Setting the tooth play of a robot's lift: the gearbox with its pinion slides ±1 mm on the lift carriage, toward or away from a rack, before its screws are tightened. This part holds the adjusting screw that pushes it.

- Datum: the pinion's axis in mid-travel, on the carriage's flat face.
- The gearbox flange is 12 mm thick, and its edge is 72 mm from the datum, on the side away from the rack.
- The carriage has two M6 threads 90 mm from the datum, 16 mm to each side of the line of push.
- If the gearbox's screws ever slip, the teeth push back with up to 2.2 kN.
- The setting must stay locked and be reachable from outside.
- 100 a year.

A small block with one cross thread is enough, so it is a 50 mm length of 19.05 mm square S235 bar: sawn, drilled and tapped. No face needs milling.

The M6 thread for the adjusting screw runs through the block 8 mm above the carriage, so the screw meets the 12 mm flange on its edge. It has 19 mm of engagement, three diameters. The outer face is free for a lock nut.

Two 6.6 mm holes, 32 mm apart, take the fixing screws on either side of the adjusting screw. Pushed back with 2.2 kN at 8 mm height, the block tries to tip over its edge, 9.5 mm from the screws. That pulls the two M6 screws with 2,200 × 8 / 9.5 = 1.9 kN together, which they hold easily. The block's near face stays 8.5 mm from the flange, more than the 1 mm of travel.

The part in CadQuery (millimetres):

```python
"""Mesh block. The origin is the middle of its underside, on the carriage's face and 90 mm from the pinion's axis; x points away from the rack, z away from the carriage."""

import cadquery as cq

THICK_PLATE = 19.05
CLEAR = {3: 3.4, 4: 4.5, 5: 5.5, 6: 6.6, 8: 9, 10: 11, 12: 13.5, 16: 17.5, 20: 22}
MESH_BLOCK = (THICK_PLATE, 50, THICK_PLATE)
MESH_BLOCK_SCREWS = 16
MESH_SCREW_UP = 8


def both(value):
    return -value, value


jack = (
    cq.Workplane("XY")
    .box(*MESH_BLOCK, centered=(True, True, False))
    .faces(">Z")
    .workplane(origin=(0, 0, 0))
    .pushPoints([(0, y) for y in both(MESH_BLOCK_SCREWS)])
    .hole(CLEAR[6])
    .faces(">X")
    .workplane(origin=(0, 0, MESH_SCREW_UP))
    .hole(6)
)

result = jack
```
